- Upper skin of one side of a drone's centre frame, and the deck for its electronics. 200 a year, for left and right sides.
- Datum: aircraft centre; x outward, y aft, in mm.
- Two arm blocks below, with M5 threads at (204.3, ±256.2), (237.1, ±215.8), (154.6, ±215.9) and (187.3, ±175.5).
- The blocks are hollow, and the arms' leads run through them: a 38 mm opening over each, at (192.7, ±213.3), to reach the leads.
- Bulkheads below, M5 threads at x = 122, 150 and 164, y = ±246. The screws at x = 122 also hold the cylinder's straps, whose feet, 20 mm wide along y, rest on the plate.
- Side wall below, with tabs 2.5 x 20 at x = 189.25, y = -140, 0 and 140.
- Spacers to the lower skin, M4 threads at (175, ±108).
- Cable grommets for 16 mm holes at (128, ±122).
- A 210 mm cylinder is lowered past the inner edge: stay outside x = 108.
- Arm forks start on a line square to the arm (39° from x) through (226.9, ±241.0).
- Full thrust presses the plate lengthwise with 1.7 kN.
- Outdoors, -40 to 50 °C.

Everything this plate meets lies in one plane, so it is a flat laser-cut blank of 2.5 mm 6061, anodised, with no other machining.

The inner edge runs straight at x = 114, 9 mm clear of the cylinder. The outer edge is at 195 between the blocks, just outside the wall's tabs, and widens into an ear over each block that stops 0.5 mm short of the fork. The narrowest section is at a cable hole: 81 - 16 = 65 mm, so 1.7 kN over 65 x 2.5 mm is only 10 MPa. Bowing matters more than strength in so thin a strip, and the two spacer screws hold it down between the blocks.

Tab slots have 0.3 mm of play, so the wall drops in. The outline and all holes are symmetrical fore and aft. Turned half round, the same plate therefore fits the other side.

CAD program (FreeCAD, mm):

```python
"""Top plate."""

import math
import FreeCAD as App
import Part
from FreeCAD import Vector

SIDES = (1, -1)
CLEAR = {3: 3.4, 4: 4.5, 5: 5.5, 6: 6.6}  # ISO 273, medium


def sin(degrees):
    return math.sin(math.radians(degrees))


def cos(degrees):
    return math.cos(math.radians(degrees))


def tan(degrees):
    return math.tan(math.radians(degrees))


def polar(radius, degrees):
    return radius * cos(degrees), radius * sin(degrees)


WHEELBASE, ROTOR_BEARING = 2040, 41.5
ROTOR_X, ROTOR_Y = polar(WHEELBASE / 2, ROTOR_BEARING)
ARM_ANGLE = 39
ARM_LENGTH = 669
ROOT_X, ROOT_Y = ROTOR_X - ARM_LENGTH * cos(ARM_ANGLE), ROTOR_Y - ARM_LENGTH * sin(ARM_ANGLE)


def arm_point(along, across):
    """In plan, a point of the rear right corner; across counts toward the tail."""
    return ROOT_X + along * cos(ARM_ANGLE) - across * sin(ARM_ANGLE), ROOT_Y + along * sin(ARM_ANGLE) + across * cos(ARM_ANGLE)


PLATE_T = 2.5
PLATE_X = 195
DECK_INNER_X = 114
BLOCK_FACE = -22
BLOCK_W = 66
SOCKET_AT, SOCKET_SCREW, BLOCK_SCREW_Y, NOSE_SCREW_AT = -74, 20, 26, -30
BLOCK_LOWER_SCREWS = [(NOSE_SCREW_AT, s * BLOCK_SCREW_Y) for s in SIDES]
BLOCK_UPPER_SCREWS = BLOCK_LOWER_SCREWS + [(SOCKET_AT - SOCKET_SCREW, s * BLOCK_SCREW_Y) for s in SIDES]
BULKHEAD_Y = 246
HORN_SCREWS = (150, 164)
STRAP_SCREW_X = 122
STANDOFFS = [(175, s * 108) for s in SIDES]
WALL_X = 188
TAB_L = 20
TAB_YS = (-140, 0, 140)
TAB_PLAY = 0.3
DECK_HOLE = (128, 122)
DECK_HOLE_D = 16
SEAM = 0.5
STRAP_W = 20


def block_screws(points):
    """In plan, those screws of the two right corner blocks."""
    return [(x, s * y) for s in SIDES for x, y in (arm_point(*p) for p in points)]


HORN_POINTS = [(x, s * BULKHEAD_Y) for s in SIDES for x in HORN_SCREWS]
STRAP_POINTS = [(STRAP_SCREW_X, s * BULKHEAD_Y) for s in SIDES]
PLATE_EAR = [  # over an arm block, from the straight outer edge round to the block's tail side
    (PLATE_X, arm_point(0, -BLOCK_W / 2)[1] - (arm_point(0, -BLOCK_W / 2)[0] - PLATE_X) * tan(ARM_ANGLE)),
    arm_point(BLOCK_FACE - SEAM, -BLOCK_W / 2),
    arm_point(BLOCK_FACE - SEAM, BLOCK_W / 2),
]


def holes(points, diameter):
    return [Part.makeCylinder(diameter / 2, PLATE_T, Vector(x, y, 0)) for x, y in points]


def tab_slots(sides):
    width, length = PLATE_T + TAB_PLAY, TAB_L + TAB_PLAY
    return [
        Part.makeBox(width, length, PLATE_T, Vector(s * (WALL_X + PLATE_T / 2) - width / 2, y - length / 2, 0))
        for s in sides
        for y in TAB_YS
    ]


rear = [*PLATE_EAR, (DECK_INNER_X, BULKHEAD_Y + STRAP_W / 2 + 2)]
points = [Vector(x, y, 0) for x, y in [*rear, *[(x, -y) for x, y in reversed(rear)]]]
plate = Part.Face(Part.makePolygon([*points, points[0]])).extrude(Vector(0, 0, PLATE_T))
plate = plate.makeFillet(4, [e for e in plate.Edges if e.BoundBox.ZLength > PLATE_T / 2])
plate = plate.cut([
    *holes([*HORN_POINTS, *STRAP_POINTS, *block_screws(BLOCK_UPPER_SCREWS)], CLEAR[5]),
    *holes(STANDOFFS, CLEAR[4]),
    *holes([(DECK_HOLE[0], s * DECK_HOLE[1]) for s in SIDES], DECK_HOLE_D),
    *holes(block_screws([(SOCKET_AT + 8, 0)]), 2 * 19),
    *tab_slots([1]),
])

result = plate
Part.show(result)
```
